Design the axle that joins a pair of free-running track wheels, one on each side of a central housing. It turns in two 6205 bearings (25 x 52 x 15) whose outer faces are flush with the ends of the 70 mm long housing. Each wheel is of acetal and has a 25 mm bore and a 50 mm long hub that starts at the bearing's face. An end washer with an 11 mm hole must clamp wheel and inner ring together. The worst load is 3.2 kN on each wheel, 85.5 mm from the axle's middle, and it reverses with every turn. The machine works in mud; 360 axles are needed a year.

From the bearing's middle to the wheel's is 58 mm, so 3.2 kN bends the axle with 186 N m. At 25 mm diameter that is 121 MPa, fully reversed, which C45 stands. The bearing's own bore can therefore run right through to the wheel. But the same moment acts at the foot of the shoulder between the bearings. A sharp corner there would about double the stress, to some 240 MPa, which is all that C45 stands. Both corners therefore have a smoothly turned radius of 0.8 mm: it brings the peak down to about 210 MPa, an eighth below that limit, and clears the 1 mm corner of the bearing's ring.

The axle is turned from bar. A 30 mm shoulder, 40 mm long, sits between the bearings and places both. Their seats are 25.01 mm for a light press, and from 1 mm outside them the ends drop to 24.94 so that the wheels slide on by hand. Each end stops 0.2 mm short of the wheel hub. The screw squeezes the acetal hub by that much, 0.4% of its length, so the washer presses on the wheel and through it on the inner ring. Then it seats on the axle, which takes the rest of the screw's pull and spares the plastic. The M10 threads are 21 mm deep in 27 mm holes. Both ends are alike. Zinc plating keeps rust off, with the bearing seats masked to hold their size.

The model, in build123d:

```python
"""Axle."""

from build123d import *

SIDES = (-1, 1)  # the axle's two ends
PITCH = {3: 0.5, 4: 0.7, 5: 0.8, 6: 1, 8: 1.25, 10: 1.5, 12: 1.75, 14: 2}
RUN = 0.06  # play of the wheels, taken off the axle
LEAD = 1  # lead-in chamfers
END_SCREW, END_TAP, END_DRILL = 10, 21, 27  # tapped hole in the axle's ends: thread, its depth, the drill's depth
BEARING_D = 25
BEARING_W = 15
HOUSING_L = 70
AXLE_END, AXLE_SHOULDER_D, SEAT_PRESS, HUB_NIP = 85, 30, 0.01, 0.2
SHOULDER_R = 0.8  # at the shoulder's foot, turned smooth; it clears the 1 mm corner of the bearing's ring


def outline(points, r=0):
    """A polygon with round corners; a point's third number is its own radius."""
    with BuildSketch() as shape:
        Polygon(*[p[:2] for p in points], align=None)
        for p in points:
            if radius := (p[2] if len(p) > 2 else r):
                fillet(shape.vertices().sort_by_distance((*p[:2], 0))[0], radius)
    return shape.sketch


def rod(d, a, b, mode=Mode.ADD):
    way = Vector(b) - Vector(a)
    add(Solid.make_cylinder(d / 2, way.length, Plane(a, z_dir=way)), mode=mode)


def drill(d, start, way, depth):
    rod(d, start, Vector(start) + Vector(way).normalized() * depth, Mode.SUBTRACT)


def blind_hole(d, depth, start, way):
    """A drilled hole with the drill's point."""
    drill(d, start, way, depth)
    add(Solid.make_cone(d / 2, 0, 0.3 * d, Plane(Vector(start) + Vector(way) * depth, z_dir=way)), mode=Mode.SUBTRACT)


def end_thread(z, way):
    """The tapped hole for the end washer's screw, in the end at z."""
    drill(END_SCREW, (0, 0, z), (0, 0, way), END_TAP)
    blind_hole(END_SCREW - PITCH[END_SCREW], END_DRILL, (0, 0, z), (0, 0, way))


def lathe_section(points):
    """The half section (radius, z) of a turned piece."""
    return Plane.XZ * outline(points)


AXLE_TIP = AXLE_END - HUB_NIP


def axle_section(d, bearing_w, shoulder_d):
    wheel_r, bearing_r, shoulder = (d - RUN) / 2, (d + SEAT_PRESS) / 2, HOUSING_L / 2 - bearing_w
    return [(wheel_r - LEAD, AXLE_TIP), (wheel_r, AXLE_TIP - LEAD), (wheel_r, HOUSING_L / 2 + 1), (bearing_r, HOUSING_L / 2), (bearing_r, shoulder, SHOULDER_R), (shoulder_d / 2, shoulder)]


AXLE_SECTION = axle_section(BEARING_D, BEARING_W, AXLE_SHOULDER_D)
section = AXLE_SECTION

half = [(0, AXLE_TIP), *section]
with BuildPart() as axle:
    revolve(lathe_section(half + [(r, -z, *radius) for r, z, *radius in reversed(half)]), Axis.Z)
    for s in SIDES:
        end_thread(s * AXLE_TIP, -s)

result = axle.part
```
